A small three-phase generator tells the drive how fast the motor turns. I need the sheet for its stator: 20 sheets in a 10 mm stack, 120,000 sheets a year.

The stack drops into a 72 mm seat cut in four posts, where washers press on the outer 1.5 mm of its face at the diagonals. A 3 mm dowel, 36.5 mm below the axis, sets its angle. Inside turns a six-pole magnet rotor, 41 mm across, at up to 3,000 rpm; allow 0.5 mm of air.

Nine coils in one layer, each spanning 60 degrees, have 132 turns of 0.25 mm wire and are wound by hand. Each phase must give 40 V at full speed, which takes about 0.78 T in the gap. The slots are lined with epoxy powder.

Six poles at 3,000 rpm mean 150 Hz, so the sheet is electrical steel, M400-50A, 0.5 mm thick. It is stamped in a progressive die and given an insulating coat.

The outside is 71.94 mm, an easy drop into the seat, and the bore is 42 mm. Nine coils fill eighteen slots. With the flux of a 7.3 mm pitch gathered into each 3.8 mm tooth, the teeth run at about 0.78 x 7.3 / 3.8 = 1.5 T, short of saturation, so the voltage stays in step with speed.

Copper is no problem here: 132 wires are 6.5 mm² in a slot of nearly 40 mm². That leaves room for the powder lining and for loose hand winding through a 1.6 mm mouth.

The slots end at 29.5 mm radius, and 6.5 mm of yoke remains as the washers' bed. A 3.2 mm round notch in the rim takes the dowel. It is only 1 mm deep and lies behind a tooth.

The part in CadQuery (millimetres):

```python
"""Tacho lamination."""

import math
import cadquery as cq

GLUE_GAP = 0.03
SLOTS = 18
SHEET_T = 0.5
TACHO_SHEETS = 20
TACHO_SEAT_D = 72
TACHO = dict(outside=TACHO_SEAT_D - 0.06, bore=42, mouth=1.6, tip=0.8, wedge=0.2, tooth=3.8, root=29.5, corner=1.5,
             length=TACHO_SHEETS * SHEET_T, liner=GLUE_GAP, neck=0.8, tier=2.3, tape=0, leg=27.5, head=33)
TACHO_DOWEL_AT = (0, -36.5)
TACHO_NOTCH_D = 3.2


def slot_body(stator, start, end, corner):
    """Part of the slot that lies along +x, between parallel teeth."""
    half_pitch = math.radians(180 / SLOTS)

    def half_width(x):
        return x * math.tan(half_pitch) - stator["tooth"] / 2 / math.cos(half_pitch)

    return (
        cq.Workplane("XY")
        .polyline([(start, -half_width(start)), (end, -half_width(end)), (end, half_width(end)), (start, half_width(start))])
        .close()
        .extrude(SHEET_T)
        .edges("|Z and >X")
        .fillet(corner)
    )


def slot_start(stator):
    return stator["bore"] / 2 + stator["tip"]


def stator_sheet(stator):
    slot = slot_body(stator, slot_start(stator), stator["root"], stator["corner"]).val()
    sheet = cq.Workplane("XY").circle(stator["outside"] / 2).circle(stator["bore"] / 2).extrude(SHEET_T)
    for i in range(SLOTS):
        sheet = sheet.cut(cq.Workplane(obj=slot.rotate((0, 0, 0), (0, 0, 1), i * 360 / SLOTS)))
    mouths = (
        cq.Workplane("XY")
        .polarArray(stator["bore"] / 2, 0, 360, SLOTS)
        .rect(3 * stator["tip"], stator["mouth"])
        .extrude(SHEET_T)
    )
    return sheet.cut(mouths)


notch = cq.Workplane("XY").center(*TACHO_DOWEL_AT).circle(TACHO_NOTCH_D / 2).extrude(SHEET_T)
lamination = stator_sheet(TACHO).cut(notch)

result = lamination
```
